We make 56,000 small axial fans a year and need their housing. Depths are in mm from the outlet face, positions from the axis.

It keeps the standard 40 × 40 × 28 outline with holes on a 32 square. The outlet face lies on a circuit board, and 3 mm thread-forming screws for plastics, of 1.34 mm pitch, enter 6.4 deep at two opposite corners.

The impeller is 36.4 across with five blades, from 9 to 23.6 deep; its hub starts at 7.5. The bought motor has a foot 8 across, with a flat 3.4 from the axis and an M3 thread. The foot's end sits 3.4 deep, and the driver disc, 18 across, starts at 5.5. Its M3 button screw has a head 5.7 × 1.65. Four 0.9 mm leads leave the motor and must exit at the outlet end, at 115° from the x axis. A 20 mm disc label covers the hub. Continuous duty, 9,200 rpm, V-0.

This quantity pays for an injection mould with two slides; the material is PBT with 30% glass, V-0. The slides form a waist between the flanges, so the barrel's wall stays at 1.0 to 1.2 mm. The outlet flange is 6 mm thick to give the screws thread in 2.55 mm pilot holes; the inlet flange is 3 mm.

The bore is 37.2 mm at the outlet and opens by 0.6° toward the inlet to release the core. That leaves the blade tips about 0.5 to 0.65 mm.

Six curved vanes, 1.1 mm thick, and one strut carry the motor's base. Seven supports never line up with all five blades at once. The leads rise through a slot in the base, pass under a small clip and lie two by two in an open channel 3 mm deep.

A keyed pocket turns the motor the right way. Its screw head lies in a 2 mm well, and the gate is sunk beside it, both under the label.

CAD program (CadQuery, mm):

```python
"""Fan frame."""

import cadquery as cq
from math import cos, radians, sin, tan

M3_CLEAR = 3.4
FAN, FAN_H, FAN_HOLES, FAN_HOLE, FAN_R = 40, 28, 32, 3.5, 3
FAN_CORNERS = [(-FAN_HOLES / 2, FAN_HOLES / 2), (FAN_HOLES / 2, -FAN_HOLES / 2)]
FAN_PILOT = 2.55
BARREL_D, BORE_D, HUB_D, OUTLET_FLANGE, INLET_FLANGE, DRAFT = 39.8, 37.2, 22, 6, 3, 0.6
VANES = 7
VANE_H = 5
STRUT_ANGLE = 115
COVER_D = 20
VANE_T = 1.1
LEAD_W = 2.2
LEAD_DEPTH = 3
NOTCH_DRAFT = 4
SLOT_START, CHANNEL_START, CLIP_L, CLIP_T = 7, 16.5, 2, 1  # radii along the strut; the clip holds the leads down
CORE_OUT_R, CORE_OUT_D, CORE_OUT_H = 21, 2.4, 4.5  # pockets that core the outlet flange's corners
HUB_WALL, HUB_DRAFT, BASE_H, BOSS_H, WELL_D, WELL_H = 1.4, 1, 6.5, 5.2, 6.4, 2  # the motor's screw lies in a well under the cover
SPIGOT_D = 8
SPIGOT_FLAT = 3.4
SPIGOT_PLAY = 0.1
GATE_Y, GATE_D, GATE_H, GATE_POCKET, GATE_SINK = -6.5, 2, 0.4, 4, 0.5  # the gate's vestige is sunk under the cover
MOTOR_SEAT = -WELL_H - HUB_WALL


def polar(radius, angle):
    return radius * cos(radians(angle)), radius * sin(radians(angle))


def drafted(d, top, bottom, draft):
    """A round of diameter d at its top that widens downward by the draft, or narrows if that is negative."""
    foot = d / 2 + (top - bottom) * tan(radians(draft))
    return cq.Workplane("XZ").polyline([(0, bottom), (foot, bottom), (d / 2, top), (0, top)]).close().revolve()


def tapered(outline, height, draft):
    """A prism on a closed outline that narrows along its height by the draft, or widens if that is negative."""
    start = outline.val()
    end = start.offset2D(-abs(height) * tan(radians(draft)), "intersection")[0].translate(cq.Vector(0, 0, height))
    return cq.Workplane(obj=cq.Solid.makeLoft([start, end], True))


def waist(reach):
    """The room round a fan's barrel between its flanges, opening toward both sides."""
    top, bottom, rise = -OUTLET_FLANGE, INLET_FLANGE - FAN_H, reach * tan(radians(DRAFT))
    return (
        cq.Workplane("XZ")
        .polyline([(0, bottom), (reach, bottom - rise), (reach, top + rise), (0, top), (-reach, top + rise), (-reach, bottom - rise)])
        .close()
        .extrude(reach, both=True)
        .cut(cq.Workplane("XY").circle(BARREL_D / 2).extrude(-FAN_H))
    )


def on_strut(z):
    """x runs outward along the strut that carries a fan's leads."""
    return cq.Workplane("XY", origin=(0, 0, z)).transformed(rotate=(0, 0, STRUT_ANGLE))


def lead_channel():
    """Open toward the outlet, along the strut and through the flange."""
    outline = on_strut(-LEAD_DEPTH).center(CHANNEL_START - 0.3 + FAN / 6, 0).rect(FAN / 3, LEAD_W)
    return tapered(outline, LEAD_DEPTH, -NOTCH_DRAFT)


def wells():
    """The room for the motor's screw and for the gate, under the hub cover."""
    return (
        cq.Workplane("XY")
        .circle(WELL_D / 2)
        .extrude(-WELL_H)
        .union(cq.Workplane("XY").circle(M3_CLEAR / 2).extrude(MOTOR_SEAT))
        .union(drafted(GATE_POCKET, 0, -GATE_SINK, -NOTCH_DRAFT).translate((0, GATE_Y, 0)))
    )


def spigot(play):
    """Section of the motor's foot; its flat turns the leads toward the strut."""
    return (
        cq.Sketch()
        .circle((SPIGOT_D + play) / 2)
        .push([(SPIGOT_FLAT + play / 2 + SPIGOT_D / 2, 0)])
        .rect(SPIGOT_D, SPIGOT_D, mode="s")
        .reset()
    )


inner, outer, side_y = HUB_D / 2 - 0.6, BORE_D / 2 + 0.6, LEAD_W / 2 + HUB_WALL
spine = polar(inner, -28), polar((inner + outer) / 2, -21), polar(outer, -8)
vane = tapered(
    on_strut(0).moveTo(*spine[0]).threePointArc(spine[1], spine[2]).offset2D(VANE_T / 2),
    -VANE_H,
    DRAFT,
)
square = cq.Sketch().rect(FAN, FAN).vertices().fillet(FAN_R).reset()
flange = cq.Workplane("XY", origin=(0, 0, -OUTLET_FLANGE))
frame = (
    flange.placeSketch(square)
    .extrude(OUTLET_FLANGE, taper=DRAFT)
    .union(
        cq.Workplane("XY", origin=(0, 0, -OUTLET_FLANGE))
        .placeSketch(square)
        .extrude(OUTLET_FLANGE - FAN_H)
    )
    .cut(waist(FAN))
    .cut(drafted(BORE_D, 0, -FAN_H, DRAFT))
    .copyWorkplane(cq.Workplane("XY"))
    .pushPoints(FAN_CORNERS)
    .hole(FAN_PILOT)
    .pushPoints([(x, -y) for x, y in FAN_CORNERS])
    .hole(FAN_HOLE)
    .cut(
        cq.Workplane("XY", origin=(0, 0, -FAN_H / 2))
        .pushPoints(FAN_CORNERS)
        .circle(FAN_HOLE / 2)
        .extrude(-FAN_H)
    )
    .pushPoints([polar(CORE_OUT_R, corner + side * 11) for corner in (45, 135, 225, 315) for side in (-1, 1)])
    .hole(CORE_OUT_D, CORE_OUT_H)
)

# motor base on six curved vanes and the strut, which leaves a gap at the base for laying the leads in
frame = frame.union(drafted(HUB_D, 0, -BASE_H, -HUB_DRAFT))
for i in range(1, VANES):
    frame = frame.union(vane.rotate((0, 0, 0), (0, 0, 1), i * 360 / VANES))
strut = on_strut(0).polyline(
    [(inner, -side_y), (outer, -side_y), (outer, side_y), (CHANNEL_START, side_y), (CHANNEL_START, 0), (inner, 0)]
).close()
frame = (
    frame.union(tapered(strut, -LEAD_DEPTH - VANE_T, DRAFT))
    .union(
        on_strut(0)
        .polyline([*spine, (outer, -side_y / 2), (inner, -side_y / 2)])
        .close()
        .extrude(-HUB_WALL)
    )
    .cut(drafted(HUB_D - 2 * HUB_WALL, -HUB_WALL, -BASE_H, HUB_DRAFT))
    .union(drafted(GATE_POCKET, -HUB_WALL, -HUB_WALL - GATE_SINK, -NOTCH_DRAFT).translate((0, GATE_Y, 0)))
)

# the motor's seat
frame = frame.union(drafted(SPIGOT_D + 2 * HUB_WALL, -HUB_WALL, -BOSS_H, -HUB_DRAFT)).cut(
    on_strut(MOTOR_SEAT).placeSketch(spigot(SPIGOT_PLAY)).extrude(-BOSS_H)
)

# the leads rise through a slot in the base, pass under a clip and lie in the channel
slot = on_strut(0).center((SLOT_START + CHANNEL_START) / 2, 0).rect(CHANNEL_START - SLOT_START, LEAD_W + 0.4)
frame = (
    frame.cut(tapered(slot, -BASE_H, -HUB_DRAFT))
    .union(on_strut(0).center(COVER_D / 2 + CLIP_L / 2, -LEAD_W / 2).rect(CLIP_L, LEAD_W).extrude(-CLIP_T))
    .cut(lead_channel())
    .cut(wells())
    .union(cq.Workplane("XY", origin=(0, GATE_Y, -GATE_SINK)).circle(GATE_D / 2).extrude(GATE_H))
)

result = frame
```
